A gearmotor turns the lead screw of a torch slide through two equal spur gears. Design what holds the motor to the carriage's end plate.

Use the motor's axis as datum. The lead screw runs parallel, 30 mm above. Both gears are 32 mm over the teeth and 13 mm long, and both sit close to the end plate's inner face. The motor's front face stands 18 mm from that plate, with its shaft toward it. The motor is 28 mm across, has a 14 mm pilot 2 mm high, and takes two M3 screws 22 mm apart on a horizontal line. Two M4 screws come through the end plate, 23.75 mm either side of the axis and level with it; they reach 8 mm beyond the plate.

The motor weighs 0.18 kg and gives 0.08 N m. The space is covered, but fine grit gets in. 200 are needed a year.

The gear sits between motor and end plate, so the mount has to bridge over it. One milled block of 60 x 26 x 18 mm does this in two set-ups. A bent bracket would need its hole positions held across bends, and those set the gears' mesh.

A gap of 35 mm leaves 1.5 mm each side of the 32 mm gear. The two legs that remain are 12.5 mm wide and take the M4 threads in their ends. The web behind the gear is 4 mm thick: enough to sink the M3 heads flush, while the 13 mm gear still fits in the 14 mm left.

Height is set by the other gear, whose teeth come down to 30 - 16 = 14 mm above the axis. The block ends at 13 mm. The load is slight, since 0.08 N m at a 15 mm pitch radius is 5.3 N on the teeth. Aluminium 6061-T6, anodised, is ample.

The model, in CadQuery:

```python
"""Motor mount. A bridge over the motor's gear; z = 0 is the motor's face, and the legs stand on the end plate.
z runs along the motor's axis toward that plate, so UP in the code points to the plate; the lead screw lies above, toward +y."""

import cadquery as cq

PITCH = {3: 0.5, 4: 0.7, 5: 0.8, 6: 1.0, 8: 1.25}
TAP_DRILL = {3: 2.5, 4: 3.3, 5: 4.2, 6: 5.0, 8: 6.8}
CLEARANCE = {3: 3.4, 4: 4.5, 5: 5.5, 6: 6.6}
SUNK_HEAD = {3: 6.72, 4: 8.96, 5: 11.2, 6: 13.44}  # ISO 10642
RUN_OUT = 3  # pitches drilled beyond a blind thread
ROD_Y = (-7, 49)
ROD_Z = 127
LEAD_Y = sum(ROD_Y) / 2
GEAR_MODULE = 1
GEAR_TEETH = 30
SHIFT_MOTOR_Z = ROD_Z - GEAR_MODULE * GEAR_TEETH
SHIFT_MOTOR_PILOT = 14
SHIFT_MOTOR_PCD = 22
MOUNT_L, MOUNT_W, MOUNT_H, MOUNT_WEB, MOUNT_GAP, MOUNT_TAP = 18, 60, 26, 4, 35, 10
MOUNT_SCREWS = [(LEAD_Y + s * (MOUNT_W + MOUNT_GAP) / 4, SHIFT_MOTOR_Z) for s in (-1, 1)]
UP = (0, 0, 1)
RIGHT = (1, 0, 0)
SIDES = (-1, 1)


def level(z):
    """A workplane at that height, facing up."""
    return cq.Workplane(cq.Plane(origin=(0, 0, z), xDir=RIGHT, normal=UP))


def tapped(body, places, size, depth):
    """Blind threads with their drilled run-out."""
    return (
        body.pushPoints(places)
        .hole(size, depth)
        .pushPoints(places)
        .hole(TAP_DRILL[size], depth + RUN_OUT * PITCH[size])
    )


SHIFT_MOTOR_SCREWS = [(s * SHIFT_MOTOR_PCD / 2, 0) for s in SIDES]

mount = (
    cq.Workplane("XY")
    .box(MOUNT_W, MOUNT_H, MOUNT_L, centered=(True, True, False))
    .cut(level(MOUNT_WEB).rect(MOUNT_GAP, 2 * MOUNT_H).extrude(MOUNT_L - MOUNT_WEB))
    .copyWorkplane(level(MOUNT_WEB))
    .pushPoints([(0, 0)])
    .hole(SHIFT_MOTOR_PILOT, MOUNT_WEB)
    .pushPoints(SHIFT_MOTOR_SCREWS)
    .cskHole(CLEARANCE[3], SUNK_HEAD[3], 90, MOUNT_WEB)
    .copyWorkplane(level(MOUNT_L))
)
mount = tapped(mount, [(y - LEAD_Y, 0) for y, z in MOUNT_SCREWS], 4, MOUNT_TAP)

result = mount
```
